Two feet hold an arc screen upright on the lid of a machine's turning head. Design one foot, to be used twice.

Datum: the point on the lid's top face under the middle of the screen's thickness; x runs square to the screen.
- Screen frame: a steel tube, 30 mm square, lies across the foot with its middle at x = 1 mm. Its underside is 12 mm above the lid.
- Lid: 12 mm steel plate, reaching to x = ±310 mm, with M10 threads at x = ±115 mm.

Somebody may push the top of the screen with 500 N, 764 mm above the lid. Shared by two feet, that is 190 N m on each, either way. The screen comes off with its feet when the head is opened. Spatter and dust. 120 a year.

A push on the screen tries to tip it square to its plane, so the foot is long in that direction: a flat bar of 280 × 50 × 12 mm. The 12 mm fills the height under the tube.

As it tips, the foot pivots on one end and pulls on the far screw, 255 mm away: 190 / 0.255 = 745 N. The worst bending is at the tube's edge, up to 126 mm from the pivot. That is 94 N m on a 50 × 12 mm section, or 78 MPa, a third of the yield of S235.

Two 11 mm holes at x = ±115 take M10 screws from above. They are far enough from the tube for a key, so the screen lifts off once four screws are out.

It is cut by laser, with 5 mm corners, and drilled. Tumbling takes off the sharp edges before the foot is welded to the frame and painted with it.

The model, in build123d:

```python
"""Screen foot."""

from build123d import *

def grid(xs, ys):
    return [(x, y) for x in xs for y in ys]


def both(size):
    return -size, size


CLEAR = {4: 4.5, 5: 5.5, 6: 6.6, 8: 9, 10: 11, 12: 13.5, 16: 17.5, 20: 22}
FOOT = (280, 50, 12)
FOOT_SCREW_X = 115


def holes(points, d, on=Plane.XY, depth=None):
    with Locations(on), Locations(*points):
        Hole(d / 2, depth)


def outline(points, corner=0):
    with BuildSketch() as sketch:
        Polygon(*points, align=None)
        if corner:
            fillet(sketch.vertices(), corner)
    return sketch.sketch


def panel(size, at=(0, 0), corner=0):
    return outline([(at[0] + i * size[0] / 2, at[1] + j * size[1] / 2) for i, j in ((-1, -1), (1, -1), (1, 1), (-1, 1))], corner)


with BuildPart() as part:
    extrude(panel(FOOT, corner=5), FOOT[2])
    holes(grid(both(FOOT_SCREW_X), [0]), CLEAR[10])

result = part.part
```
